- Forty a year; four guide one sliding carriage on a log skidder.
- Carriage: a steel plate 20 thick. Its edge has a notch 4 deep and 121 long for each part, with an M4 thread 10 deep in the middle of the notch's floor. Datum: the notch's floor, at the plate's mid-thickness.
- Guide: a steel slot 31 wide round the plate's edge. Its bottom lies 6 outside the datum, and its outer lip reaches 24 inward from it.
- Motion: 250 mm at 60 mm/s, a few times for every load of logs.
- Load: up to about 26 kN square to the plate and, with the winch rope led off sideways, 60 kN toward the slot's bottom.
- Mud and bark get in. Nobody will grease it, and steel must not run on steel.
- It must be replaceable with hand tools.

No grease, and mud in the guide: that calls for a plastic that slides dry. Acetal takes up little water and carries the load.

The part must face the guide on three sides, so it is a channel that straddles the plate's edge. Walls of 5 make it 30 wide in the 31 slot and leave 1 mm to the slot's bottom. Its legs reach 23 in from the notch's floor, 1 short of the lip's edge. Lip and plate squeeze them over 23 x 120 mm, so 26 kN is 9.4 MPa. Toward the slot's bottom only the plate's edge backs the channel, and 60 kN over 20 x 120 mm is 25 MPa. Acetal yields at about 65 MPa.

It is 120 long and drops into the notch, whose ends push it along. One M4 countersunk screw only keeps it from falling out. The head lies 0.8 under the running face, which is how far that face may wear before steel touches steel.

Acetal bar is slotted into a channel, sawn to length, drilled and countersunk. No mould is needed for forty a year.

The part in CadQuery (millimetres):

```python
"""Way shoe. A channel that sits in a notch of the carriage's edge, on x = 0. It runs dry, and wipes the way."""

import cadquery as cq

CLEVIS = 20
CLEAR = {4: 4.5, 5: 5.5, 6: 6.6, 8: 9, 10: 11, 12: 13.5, 16: 17.5, 20: 22}
SHOE_L = 120
SHOE_DEPTH = 28
SHOE_WALL = 5
SHOE_SINK = (10.6, 0.8)

channel = (
    cq.Workplane("XY")
    .box(SHOE_DEPTH, CLEVIS, SHOE_L, centered=(False, True, True))
    .translate((-SHOE_DEPTH, 0, 0))
)

result = (
    cq.Workplane("XY")
    .box(SHOE_DEPTH, CLEVIS + 2 * SHOE_WALL, SHOE_L, centered=(False, True, True))
    .translate((SHOE_WALL - SHOE_DEPTH, 0, 0))
    .cut(channel)
    .faces(">X")
    .workplane(origin=(0, 0, 0))
    .cskHole(CLEAR[4], SHOE_SINK[0], 90)
)
```
